A vibrating beam floats up and down on four posts under fixed arms. Design the sleeve that guides one post. The datum is the top of the bridge plate that carries the posts on the beam, with the beam at rest.

The post is 15.85 in diameter and has a 22 mm shoulder that ends 3 up. The arm's web is 6 thick, its underside at 40; cut its hole to suit you. A hollow rubber spring, 25 in the bore, fills the space from 0 to 40 round the post. The beam may rise 20 and must then stop against the sleeve. At rest, a rubber washer on the post's top must land on the sleeve and not on the web.

Side load is 500 N a post, from the 2,000 N exciter. No grease: grout would stick to it. 600 a year.

Steel on steel would need grease, so the sleeve holds a plain polymer bush, 16 × 18 × 25. That sets its bore at 18 and its length at 25. At 500 N the bush sees about 1.3 MPa.

The outside is 24, which leaves a 3 mm wall and slips into the rubber spring's 25 bore. The sleeve is welded into the web and hangs down into the spring, so the guide takes hardly any height of its own. Its lower end lies at 23, where the post's shoulder meets it after 20 mm of rise. Its upper end lies at 48, 2 above the web, and there the rubber washer lands.

The web's hole is 24.2, with a 3 mm chamfer round its top edge. The weld fills that chamfer and stands no more than 1 above the web, clear of the rubber washer. There is none below, where a bead would foul the rubber spring.

I turn it from S355 bar with the bore at 17.7, break the edges by 0.5 and ream the bore to 18 after welding, which would pull it out of round.

The part in CadQuery (millimetres):

```python
"""Float guide. Hangs from the arm's web into the rubber spring, and its bush guides the post. z = 0 is its lower end, 23 above the datum"""

import cadquery as cq

GUIDE_D = 24
GUIDE_BORE = 18
GUIDE_L = 25

result = (
    cq.Workplane("XY")
    .circle(GUIDE_D / 2)
    .circle(GUIDE_BORE / 2)
    .extrude(GUIDE_L)
    .faces("<Z or >Z")
    .edges()
    .chamfer(0.5)
)
```
